We need the strut between a quadcopter's body and its landing skid, 4,000 a year.

- Upper end: a round plastic seat, 16.1 mm in diameter and 21 mm deep, with a shoulder at its bottom. An M2.5 screw crosses the seat 15.5 mm from the shoulder, parallel to the skid.
- Lower end: a split clamp for a 16 mm round, 16.5 mm deep, with a floor. It grips by friction, so the outside must hold ±0.05 mm.
- Shoulder and floor are 176 mm apart.
- Worst landing: 4.1 N m of bending at the cross screw, in a direction that varies, and 1.5 N m of twist.
- The frame has to fly, so every gram counts. It stands in wet grass.

Bending can come from any side, which calls for a round section, and mass calls for a hollow one. A carbon tube with a 1 mm wall has 47 mm² of section, where a solid 16 mm rod has 201 mm².

The weakest place is the cross hole. With 2.7 mm missing from both walls, 128 mm³ of section modulus is left, and 4.1 N m gives 32 MPa. That is low for a tube with lengthwise fibres.

The tube is rolled stock, ground outside for the clamp, then sawn to 176 mm and faced. Both ends get a 0.3 mm bevel so that they enter the seats without scraping. The one hole is drilled in a jig, over a backing plug that keeps the inner plies from splintering. There are no keys or notches: the screw fixes the upper end and friction the lower.

CAD program (FreeCAD, mm):

```python
"""Leg tube. z runs up from the clamp's floor to the shoulder at LEG_L; x runs along the skid."""

import FreeCAD as App
import Part
from FreeCAD import Vector

M25_CLEAR = 2.7
LEG_D = 16
TUBE_WALL = 1
LEG_L = 176
TUBE_CHAMFER = 0.3
SOCKET_STOP = 6
PINCH_DEPTH = 21.5  # to the cross screw; SOCKET_STOP is to the shoulder, both down the leg from the body's underside
LEG_CROSS_HOLE = LEG_L + SOCKET_STOP - PINCH_DEPTH


def tube(d, length):
    outer = Part.makeCylinder(d / 2, length)
    rims = [e for e in outer.Edges if isinstance(e.Curve, Part.Circle)]
    outer = outer.makeChamfer(TUBE_CHAMFER, rims)
    return outer.cut(Part.makeCylinder(d / 2 - TUBE_WALL, length))


leg = tube(LEG_D, LEG_L)
cross_hole = Part.makeCylinder(M25_CLEAR / 2, 2 * LEG_D, Vector(-LEG_D, 0, LEG_CROSS_HOLE), Vector(1, 0, 0))
leg = leg.cut(cross_hole)

result = leg
Part.show(result)
```
